This cross wall of a driverless pallet stacker parts the drive bay from the battery bay and carries equipment. Datum: centre line and floor; u to the right as seen from the nose, v up.
- Stands on the deck at v 170, between skirt walls at u ±392 up to v 245, and side sheets at u ±396 above
- Battery shelf behind, v 237 to 245: half of 250 kg
- Two roof knees behind, u ±338 to ±346, up to v 1,190
- Power plate, 12 kg: M6 screws at u −335 and 135, v 645 and 1,065
- Power pack, 18 kg: M10 at u 185 and 345, v 854
- Horn: M6 at (−270, 615). Switch: M12x1 at (0, 209)
- A bending 16 mm hose crosses near (170, 208), two 9 mm leads near (−340, 205)
- Leads and cooling air cross above v 1,095, within u ±300; their clamp stands there at u −115, on one M6 screw from above
- Dry indoor use; 150 a year

The wall carries a shelf, two knees and about 30 kg of equipment, so I make it one flat S355 plate, laser-cut and welded in. At 12 mm thick it gives the M10 screws 10 mm of grip without nuts, which nobody could hold from the battery's side. All threads are cut in the loose plate, clear of the seams.

The foot is 392 mm to each side and steps out to 396 above the skirt. Two 60 mm wide ways for hose and charging leads end at v 235, 2 mm under the shelf, so its upper seam stays whole.

At the top, a 620 mm wide notch goes down to v 1,095 for leads and air. Its corners have 25 mm radii. The 86 mm horns left on both sides reach v 1,190 and hold the knees. The clamp's M6 thread goes down into the notch's edge, with 3 mm of steel on each side.

CAD program (CadQuery, mm):

```python
"""Bulkhead."""

import math
import cadquery as cq


def tan(degrees):
    return math.tan(math.radians(degrees))


def corners(du, dv, u=0, v=0):
    """The corners of a rectangular hole pattern; two holes if one pitch is 0."""
    return sorted({(u + a * du / 2, v + b * dv / 2) for a in (-1, 1) for b in (-1, 1)})


def shifted(points, by):
    return [(u + by[0], v + by[1]) for u, v in points]


HALF, PLATE = 396, 12
BULKHEAD_TOP = 1190
DECK_Z, DECK_T = 155, 15
DECK_TOP = DECK_Z + DECK_T
SHELF_T = 8
HARNESS_Z = 1095
SKIRT_HALF = 398
SKIRT_TOP = 245
SKIRT_T = 6
HOSE_Y = -170
CHARGE_LEAD_Y = 340
INDEX_SWITCH = (0, 209)  # a corner of the gearbox passes it, 2 mm away, at 60 degrees of lock: the safety controller checks the angle encoder by it
HARNESS_HALF = 310
HARNESS_R = 25
TWIN_Y = 115
PACK_AT = (265, 840)
PACK_SCREWS = corners(160, 0, 0, 14)
HORN_AT = (-270, 615)
POWER_SCREWS = corners(470, 420, -100, 855)


def both_halves(*points):
    """The points of one half, followed by their mirror images."""
    return [*points, *[(-u, v) for u, v in points[::-1]]]


def span(u0, u1, v0, v1, radius):
    """A cutter through the plate with rounded corners."""
    return (
        cq.Workplane("XY")
        .center((u0 + u1) / 2, (v0 + v1) / 2)
        .rect(u1 - u0, v1 - v0)
        .extrude(PLATE)
        .edges("|Z")
        .fillet(radius)
    )


def tapped_hole(size, length, pitch):
    """A thread of that length along -Y, in a hole that is drilled three pitches deeper."""
    drill = size - pitch
    depth = length + 3 * pitch
    tip = drill / 2 / tan(59)
    return (
        cq.Workplane("XY")
        .polyline([
            (0, 1),
            (size / 2, 1),
            (size / 2, -length),
            (drill / 2, -length),
            (drill / 2, -depth),
            (0, -depth - tip),
        ])
        .close()
        .revolve(360, (0, 0, 0), (0, 1, 0))
    )


INSIDE = SKIRT_HALF - SKIRT_T - 0 if SKIRT_T == 0 else SKIRT_HALF - SKIRT_T

plate = (
    cq.Workplane("XY")
    .polyline(both_halves(
        (INSIDE, DECK_TOP),
        (INSIDE, SKIRT_TOP),
        (HALF, SKIRT_TOP),
        (HALF, BULKHEAD_TOP - 20),
        (HALF - 20, BULKHEAD_TOP),
    ))
    .close()
    .extrude(PLATE)
)
for u in (-HOSE_Y, -CHARGE_LEAD_Y):  # ways for the hose and the charging leads
    plate = plate.cut(span(u - 30, u + 30, DECK_Z, SKIRT_TOP - SHELF_T - 2, 12))
# the way for the harness and the cooling air
plate = plate.cut(span(-HARNESS_HALF, HARNESS_HALF, HARNESS_Z, BULKHEAD_TOP + 50, HARNESS_R))

for points, size in (
    (POWER_SCREWS, 6),
    (shifted(PACK_SCREWS, PACK_AT), 10),
    ([HORN_AT], 6),
    ([(-INDEX_SWITCH[0], INDEX_SWITCH[1])], 12),
):
    plate = plate.cut(cq.Workplane("XY").pushPoints(points).circle(size / 2).extrude(PLATE))

result = plate.cut(tapped_hole(6, 15, 1).translate((-TWIN_Y, HARNESS_Z, PLATE / 2)))
```
